A laser that measures track gauge has to be held out toward the far rail from a robot's frame. The datum is the middle of the track, with the far rail positive. The support is a block under the frame from -125 to -65 mm, with a groove 25.2 mm wide and M6 screws from below at -113 and -77. The sensor's holder reaches from 427 mm outward and hangs on M5 screws from above at 445 and 575. Its flat top lies 10 mm below the top of the support's groove.

Holder and laser weigh 0.25 kg, centred about 640 mm beyond the support. The sensor's height can be set by 2 mm each way. People may knock the arm when they lift the robot; 20 are built a year.

Sag decides the section. I take flat bar 25 × 15, which fits the groove and so stands square to the track. It droops about 0.5 mm under its own weight and 0.4 under the sensor, within the 2 mm of adjustment. A bar 10 thick would droop about 2.6 mm and use it all up.

The alloy is 7075-T6. It is no stiffer than other aluminium, but a knock is less likely to leave it bent. It is sawn to 737 mm, from -125 to 612, and anodised.

From 426.8 mm outward the underside is milled up by 5, leaving 10 mm of thickness so that the holder's top lies at its set height. The step stands 0.2 clear of the holder's end. Four plain holes finish it: two of 6.6 mm at the support and two of 5.5 mm at the holder.

The model, in CadQuery:

```python
"""Gauge bar."""

import cadquery as cq

CLEAR = {3: 3.4, 4: 4.5, 5: 5.5, 6: 6.6, 8: 9}

HOUSING_PLAY = 0.2
BAR_X = (-125, 612)
BAR_W = 25
BAR_T = 15
BAR_END_T = 10
RISER_BOLTS = (-113, -77)
FORK_TAIL_X = 427
FORK_BOLTS = (445, 575)

bar = (
    cq.Workplane("XZ")
    .polyline([
        (BAR_X[0], 0),
        (BAR_X[0], -BAR_T),
        (FORK_TAIL_X - HOUSING_PLAY, -BAR_T),
        (FORK_TAIL_X - HOUSING_PLAY, -BAR_END_T),
        (BAR_X[1], -BAR_END_T),
        (BAR_X[1], 0),
    ])
    .close()
    .extrude(BAR_W / 2, both=True)
    .faces(">Z")
    .workplane(origin=(0, 0, 0))
    .pushPoints([(x, 0) for x in RISER_BOLTS])
    .hole(CLEAR[6])
    .pushPoints([(x, 0) for x in FORK_BOLTS])
    .hole(CLEAR[5])
)

result = bar
```
